The last bend of a water cannon turns the stream through 90° into the nozzle and swings with it. Datum: the point where inlet and outlet axes cross.

- Inlet face 62 mm from it. A stainless swivel flange, 134 mm across, bolts on with six M6 screws on a 116 mm circle. It has a centring lip of 101.9 mm, 1.7 mm high, with a 3 mm O-ring before it.
- Outlet face 97 mm from it. The nozzle's flange, 122 mm across, has six M6 screws on a 108 mm circle, a lip of 89.9 mm, also 1.7 mm high, and the same O-ring section.
- The swivel's waterway is 76 mm wide, the nozzle's 72 mm at its entry.
- 16 bar inside, and the jet pushes back along the outlet axis with 3 kN.
- Dirty or salt water and frequent knocks.
- 40 a year.

This is a hollow bend with a flange at each end, which sand casting gives in one piece. At 40 a year a wooden pattern and a core box pay, where milling from solid could not reach round the bend. I use A356, which casts tight and machines well.

The mould parts in the plane of the bend. The flanges' backs are cones, so they draw from the sand. The cored bore is 80 mm, at least 4 mm wider than its neighbours, so even a core that shifts by 2 mm leaves none of the casting standing in the stream. The outside is 96 mm. At 16 bar an 8 mm wall sees 8 MPa in a straight pipe and up to about 19 MPa on the inside of so tight a bend. That is still little for A356, so sound casting sets it and not stress.

Only the two faces are machined. Each gets a 4 mm recess for lip and O-ring, which leaves the ring 2.3 mm, and six M6 threads 13 mm deep. Jet and pressure together pull about 3.3 kN on the worst inlet screw.

Red paint alone would not do. It must stay off the machined faces and their recesses, and there salt water would pit bare A356 beside the stainless flange, first at the O-rings' seats. So after machining I have the elbow hard-anodised all over, 25 µm thick and with the threads plugged, and then painted outside. About half of the coat's thickness grows outward, so the lips keep 0.075 mm of their 0.1 mm clearance. The screws are set with threadlocker, which seals the bare threads.

The part in build123d (millimetres):

```python
"""Outlet elbow."""

import math
from build123d import *

def polar(r, angle, centre=(0, 0)):
    return centre[0] + r * math.cos(math.radians(angle)), centre[1] + r * math.sin(math.radians(angle))


def ring(r, count, start=0, centre=(0, 0)):
    return [polar(r, start + 360 * k / count, centre) for k in range(count)]


CLEAR = {3: 3.4, 4: 4.5, 5: 5.5, 6: 6.6, 8: 9, 10: 11, 12: 13.5, 16: 17.5, 20: 22}  # ISO 273 medium
SINK = 2.24  # head of an ISO 10642 screw, in diameters
WATERWAY_D = 96
WATERWAY_BORE = 80
BEND_R = 62
PILOT_D = 102
RECESS = 4
LOBES, FLANGE_T = ring(74, 4, 45), 12.5
SPIGOT_SCREWS = ring(58, 6, 30)
SPIGOT_FLANGE = (67, 10)
OUTLET, OUTLET_R, OUTLET_PILOT, OUTLET_SCREWS = 97, 61, 90, ring(54, 6, 30)
DOWN = (Align.CENTER, Align.CENTER, Align.MAX)
CUT = Mode.SUBTRACT


def route(corners, closed=False):
    """A wire through corners (x, y) or (x, y, r): r > 0 rounds the corner, r < 0 chamfers it."""
    points, ends, edges = [Vector(c[0], c[1]) for c in corners], [], []
    for k, p in enumerate(points):
        r = corners[k][2] if len(corners[k]) > 2 else 0
        back, on = (points[k - 1] - p).normalized(), (points[(k + 1) % len(points)] - p).normalized()
        half = math.acos(max(-1, back.dot(on))) / 2
        leg = r / math.tan(half) if r > 0 else -r
        ends.append((p + back * leg, p + on * leg))
        if k and (ends[k - 1][1] - ends[k][0]).length > 1e-6:
            edges.append(Edge.make_line(ends[k - 1][1], ends[k][0]))
        if r > 0:
            edges.append(Edge.make_three_point_arc(ends[k][0], p + (back + on).normalized() * (r / math.sin(half) - r), ends[k][1]))
        elif r < 0:
            edges.append(Edge.make_line(*ends[k]))
    if closed and (ends[-1][1] - ends[0][0]).length > 1e-6:
        edges.append(Edge.make_line(ends[-1][1], ends[0][0]))
    return Wire(edges)


def outline(*corners):
    """The face inside a closed route."""
    area = sum(a[0] * b[1] - a[1] * b[0] for a, b in zip(corners, corners[1:] + corners[:1]))
    face = Face(route(corners if area > 0 else corners[::-1], closed=True))
    return face if face.normal_at().Z > 0 else -face


def half_section(*corners):
    """The half section (radius, z) of a round piece."""
    return Plane.XZ * outline(*corners)


def tangents(circles):
    """For circles (x, y, r) in anticlockwise order: the angle at which a band round them leaves each one."""
    return [math.degrees(math.atan2(b[1] - a[1], b[0] - a[0]) - math.acos((a[2] - b[2]) / math.dist(a[:2], b[:2]))) for a, b in zip(circles, circles[1:] + circles[:1])]


def wrapped(circles, grow=0):
    """The face inside a taut band round the circles."""
    leave, edges = tangents(circles), []
    for k, (x, y, r) in enumerate(circles):
        sweep, (nx, ny, nr) = (leave[k] - leave[k - 1]) % 360, circles[(k + 1) % len(circles)]
        edges.append(Edge.make_three_point_arc(*(polar(r + grow, leave[k] - sweep * f, (x, y)) for f in (1, 0.5, 0))))
        edges.append(Edge.make_line(polar(r + grow, leave[k], (x, y)), polar(nr + grow, leave[k], (nx, ny))))
    return Face(Wire(edges))


def drill(face, spots, d, depth, sunk=False):
    """Holes into the piece that is open, from a plane that looks out of it; sunk: clearance and seat for a countersunk screw of size d."""
    with Locations(face), Locations(*spots):
        Cylinder((CLEAR[d] if sunk else d) / 2, depth, align=DOWN, mode=CUT)
        if sunk:
            Cone(0, SINK * d / 2, SINK * d / 2, align=DOWN, mode=CUT)


def facing(point, way, x=None):
    """A plane at the point that looks along the way."""
    return Plane(point, x_dir=x or ((0, 1, 0) if abs(Vector(way).normalized().X) > 0.9 else Vector(1, 0, 0) - Vector(way).normalized() * Vector(way).normalized().X), z_dir=way)


def lobed(r):
    return wrapped([c for k, lobe in enumerate(LOBES) for c in ((0, 0, r), (*lobe, 11))])


def waterway(corners, d):
    """A round section swept along straight runs and bends in the xz plane."""
    path = Plane.XZ * route(corners)
    with BuildPart(mode=Mode.PRIVATE) as way:
        sweep(Plane(path @ 0, z_dir=path % 0) * Face(Wire.make_circle(d / 2)), path)
    return way.part


def cast_flange(face, r, lobes=False):
    """Adds a flange behind the plane to the casting that is open; its back is a cone, so that it draws from the sand."""
    with BuildPart(mode=Mode.PRIVATE) as flange:
        rim = r + 12 * lobes
        revolve(half_section((0, 0), (rim + lobes, 0), (rim + lobes, -FLANGE_T - 1.6), (WATERWAY_D / 2 + 3, -FLANGE_T - 5, 4), (WATERWAY_D / 2 - 5, -FLANGE_T - 11), (0, -FLANGE_T - 11)), Axis.Z)
        if lobes:
            extrude(lobed(r), -40, mode=Mode.INTERSECT)
    add(face.location * flange.part)


ELBOW_FACES = (facing((-BEND_R, 0, 0), (-1, 0, 0)), Plane.XY.offset(OUTLET))
ELBOW_WAY = [(-BEND_R, 0), (0, 0, BEND_R), (0, OUTLET)]


def elbow_casting():
    with BuildPart(mode=Mode.PRIVATE) as casting:
        add(waterway(ELBOW_WAY, WATERWAY_D))
        for face, r in zip(ELBOW_FACES, (SPIGOT_FLANGE[0], OUTLET_R)):
            cast_flange(face, r)
    return casting.part


# Hard-anodised all over after machining, with the threads plugged, then painted outside
inlet, outlet = ELBOW_FACES
with BuildPart() as elbow:
    add(elbow_casting())
    add(waterway(ELBOW_WAY, WATERWAY_BORE), mode=CUT)
    drill(inlet, [(0, 0)], PILOT_D, RECESS)
    drill(inlet, SPIGOT_SCREWS, 6, 13)
    drill(outlet, [(0, 0)], OUTLET_PILOT, RECESS)
    drill(outlet, OUTLET_SCREWS, 6, 13)

result = elbow.part
```
